- Presses on the end of a battery block of two cell rows, side by side, and holds the block down in its case.
- Datum: middle of the cells' bottom edge. Each row is 160 mm wide and 115 high, with a 12 mm gap between the rows.
- Each row must be pressed with 3 kN, through foam pads, by M6 rods running the length of the block beside and between the rows.
- The case is 364 mm wide inside; its cover is 129 mm above the datum.
- Four M4 × 12 screws come up through the case floor at ±45 and ±135 mm, and reach 8 mm past the datum.
- Sealed, dry, shaken; the battery should stay light. 60 a year.

The plate is a beam between tie rods and also the block's foot. Aluminium 6061-T6, 8 mm thick, is light, stiff enough and holds a thread in its edge. A laser cuts the outline and rod holes; only the four edge holes are drilled and tapped.

Six 6.6 mm holes lie at 0 and ±171 mm, 25 and 90 mm up. The outer rods then pass 2 mm outside the cells and the middle ones through the gap. Each row's 3 kN spreads over a 171 mm span: 3,000 × 171 ÷ 8 = 64 N m on 1,355 mm³, or 47 MPa. The plate bows about 0.5 mm at most, which the foam evens out.

It is 360 × 127 mm, so it clears the case and its cover by 2 mm. The M4 threads are 11 mm deep in 14 mm holes, more than the screws' 8 mm, and leave 2 mm of metal on each side.

The model, in CadQuery:

```python
"""End plate: x across the rows, y up, z away from the cells. The brief's datum, the cells' bottom edge, lies at y = CELL_Z = 285."""

import cadquery as cq

THIN = 2
THICK = 8
CLEAR = {3: 3.4, 4: 4.5, 5: 5.5, 6: 6.6, 8: 9, 10: 11, 12: 13}  # clearance holes
BELLY_Z = 270
FLOOR_Z = BELLY_Z + THIN
CELL_W = 160
ROW_GAP = 12
LINER_T = 1
ROW_Y = (CELL_W + ROW_GAP) / 2
END_PLATE_T = THICK
PACK_W = 360
PACK_PLAY = 2
PACK_SCREW_YS, PACK_THREAD_L, PACK_DRILL = (-135, -45, 45, 135), 11, (3.3, 14)
CRUSH_GAP = 10
CASE_H = CRUSH_GAP + 132
CELL_Z = FLOOR_Z + CRUSH_GAP + THIN + LINER_T
TIES = [(k * (ROW_Y + CELL_W / 2 + 5), CELL_Z + z) for k in (-1, 0, 1) for z in (25, 90)]


plate = (
    cq.Workplane("XY", origin=(0, CELL_Z, 0))
    .box(PACK_W, FLOOR_Z + CASE_H - PACK_PLAY - CELL_Z, END_PLATE_T, centered=(True, False, False))
    .edges("|Z")
    .fillet(4)
    .copyWorkplane(cq.Workplane("XY", origin=(0, 0, END_PLATE_T)))
    .pushPoints(TIES)
    .hole(CLEAR[6])
    .copyWorkplane(cq.Workplane("XZ", origin=(0, CELL_Z, END_PLATE_T / 2)))
    .pushPoints([(y, 0) for y in PACK_SCREW_YS])
    .cboreHole(PACK_DRILL[0], 4, PACK_THREAD_L, PACK_DRILL[1])
)

result = plate
```
